A robot's wrist pitches between two side pieces at the end of its forearm. The far one has the drive. Yours carries the other bearing and brings the hand's wires across the joint; 200 a year.

Origin: the wrist centre, y along the pitch axis towards your part, z up the forearm. All in mm. The forearm's end block offers a flat at y = 38 from z = 71 to 101, with M4 threads at x = ±20, z = 77 and 88. The forearm itself begins at z = 101. The bearing is 30 x 42 x 7. Its outer ring sits in the moving part, and its outer face is at y = 37, level with that part's end.

A bundle 3.5 across leaves the block through a 27 hole at z = 86 and must enter the moving part along the pitch axis. It must stay reachable from outside at the axis. Bearing load is up to 200 N radial. Keep within x = ±34.

This is a thick plate with work on both faces, so it is milled from aluminium 6061-T6 and anodised.

A spigot of 29.95 stands on the inner face for the bearing's inner ring, which is bonded. Its 33 mm shoulder is 1 high, so it touches the inner ring only and bridges the gap from y = 38 to 37. A 22 bore through it leads the wires along the axis.

The plate is 13 thick, with a round boss out to y = 56. A 48 well in the boss lets the bundle turn from the plate into the axis, and can be opened from outside. Three M3 threads on a 55 circle hold its cap. From the well a channel 11 deep runs up the inner face to the block's hole, leaving 2 mm of skin outside. Four M4 screws clamp 7 mm, with sunk heads. The top ends at z = 100, 1 short of the forearm.

CAD program (CadQuery, mm):

```python
"""Wire cheek."""

import math
import cadquery as cq

LEAD_IN = 0.4
BOND = 0.05
BEARING_BORE = 30  # 6806
FOREARM_Z = 101
WRIST_HALF = 38
WRIST_R = 32
WIRE_CHEEK_T = 18
PITCH_BELT = 86


def side(y):
    """A workplane at y: sketch in x, z; depth toward -y."""
    return cq.Workplane("XZ", origin=(0, y, 0))


def facing(y):
    """A workplane at y whose normal is +y; sketch in z, x."""
    return cq.Workplane("ZX", origin=(0, y, 0))


def wrap(plane, *circles):
    """The outline of a band drawn counterclockwise round circles (x, y, r)."""
    normals = []
    for (px, py, r), (qx, qy, s) in zip(circles, circles[1:] + circles[:1]):
        dx, dy = qx - px, qy - py
        normals.append(math.atan2(dy, dx) - math.acos((r - s) / math.hypot(dx, dy)))
    for k, (x, y, r) in enumerate(circles):
        start, sweep = normals[k - 1], (normals[k] - normals[k - 1]) % math.tau
        first, middle, last = [
            (x + r * math.cos(start + sweep * f), y + r * math.sin(start + sweep * f)) for f in (0, 0.5, 1)
        ]
        plane = plane.lineTo(*first) if k else plane.moveTo(*first)
        plane = plane.threePointArc(middle, last)
    return plane.close()


top = FOREARM_Z - 1
outer = WRIST_HALF + WIRE_CHEEK_T

plate = wrap(
    side(WRIST_HALF), (0, 0, WRIST_R), (WRIST_R - 20, top - 18, 18), (20 - WRIST_R, top - 18, 18)
).extrude(-13)
boss = side(WRIST_HALF).circle(WRIST_R - 0.5).extrude(-WIRE_CHEEK_T)

# A bonded bearing's seat on a low shoulder that touches the inner ring only
shoulder = side(WRIST_HALF).circle((BEARING_BORE + 3) / 2).extrude(1)
spigot = (
    side(WRIST_HALF)
    .circle((BEARING_BORE - BOND) / 2)
    .extrude(1 + 7)
    .faces("<Y")
    .edges()
    .chamfer(LEAD_IN)
)

wire_way = wrap(side(WRIST_HALF), (0, 22, 5), (0, PITCH_BELT + 2, 10)).extrude(-11)
pocket = (
    cq.Workplane("XY")
    .box(44, 11, 68 - 31)
    .edges("|Y")
    .fillet(6)
    .translate((0, WRIST_HALF + 11 / 2, (31 + 68) / 2))
)

cheek = (
    plate.union(boss)
    .union(shoulder)
    .union(spigot)
    .copyWorkplane(facing(outer))
    .cboreHole(22, 48, WIRE_CHEEK_T - 4)
    .cut(wire_way)
    .cut(pocket)
)

# M4 cap screws: clearance and counterbore
cheek = (
    cheek.copyWorkplane(facing(WRIST_HALF + 13))
    .pushPoints([(z, x) for x in (-20, 20) for z in (77, 88)])
    .cboreHole(4.5, 7.8, 6)
)

# M3 threads at their major diameter, blind with the core drilled on
cheek = cheek.copyWorkplane(facing(outer)).polarArray(55 / 2, 60, 360, 3).hole(2.5, 7)
cheek = cheek.copyWorkplane(facing(outer)).polarArray(55 / 2, 60, 360, 3).hole(3, 6)

result = cheek
```
